A drone's propeller has to be fixed to the flat top of its motor, centred and easy to change. Heights count from that top. The 4 mm motor shaft stands 2 mm proud of it. Around the shaft are three M2.5 threads, 6 mm deep, on an 8 mm radius; M2.5 × 8 socket screws with heads 4.5 mm across and 2.5 high are in stock. The top face is 24 mm across. The propeller's hub is 20 mm across and 7 thick, with a bore for an M6 stud. On it go a 3 mm clamping washer and an M6 lock nut 7 mm high. The joint passes 0.3 N m and 17 N of lift, at up to 8,000 rpm, so balance matters. Expect wet grass and frequent propeller changes. Quantity: 800 a year.

Balance at 8,000 rpm decides the process. The piece is turned from bar, with stud, propeller seat and the flange's rim cut in one chucking so that they share an axis. The bore for the motor shaft opens on the other face, so the piece is then turned round and held by that rim, in a collet or freshly bored soft jaws, to face the underside and bore it on the same axis. Aluminium 7075-T6 keeps it light and gives the M6 thread strength for repeated tightening.

The flange is 24 mm across, to match the motor's top, and 6 mm thick. Counterbores 5 mm wide and 3 deep sink the screw heads 0.5 mm below the seat, so the propeller lies flat. The 3 mm left under each head lets the screw reach 5 mm into the motor's 6 mm thread. A 4 mm bore, 3 mm deep, pilots on the shaft and leaves 1 mm above its end.

The stud stands 17.5 mm above the seat: 7 for the hub, 3 for the washer, 7 for the nut and 0.5 to spare. Its tip has a 0.7 mm chamfer to start the nut.

The part in FreeCAD (millimetres):

```python
"""Propeller adapter."""

import math

import FreeCAD as App
import Part
from FreeCAD import Vector

CLEAR = {2: 2.2, 2.5: 2.7, 3: 3.4, 4: 4.5}  # clearance holes
SHAFT_D = 4
ADAPTER_D, ADAPTER_H, ADAPTER_SCREW_R, ADAPTER_SINK = 24, 6, 8, (5, 3)
STUD_D = 6
STUD_L = 17.5
PILOT_DEEP = 3

adapter = Part.makeCylinder(ADAPTER_D / 2, ADAPTER_H)
stud = Part.makeCylinder(STUD_D / 2, ADAPTER_H + STUD_L)  # M6
top = [e for e in stud.Edges if e.CenterOfMass.z > ADAPTER_H + STUD_L - 0.01]
stud = stud.makeChamfer(0.7, top)
adapter = adapter.fuse(stud).removeSplitter()

cuts = [Part.makeCylinder(SHAFT_D / 2, PILOT_DEEP)]
for i in range(3):
    a = math.radians(120 * i)
    x, y = ADAPTER_SCREW_R * math.cos(a), ADAPTER_SCREW_R * math.sin(a)
    cuts.append(Part.makeCylinder(CLEAR[2.5] / 2, ADAPTER_H + 2, Vector(x, y, -1)))
    cuts.append(
        Part.makeCylinder(
            ADAPTER_SINK[0] / 2, ADAPTER_SINK[1] + 1, Vector(x, y, ADAPTER_H - ADAPTER_SINK[1])
        )
    )

for c in cuts:
    adapter = adapter.cut(c)

result = adapter.removeSplitter()
Part.show(result)
```
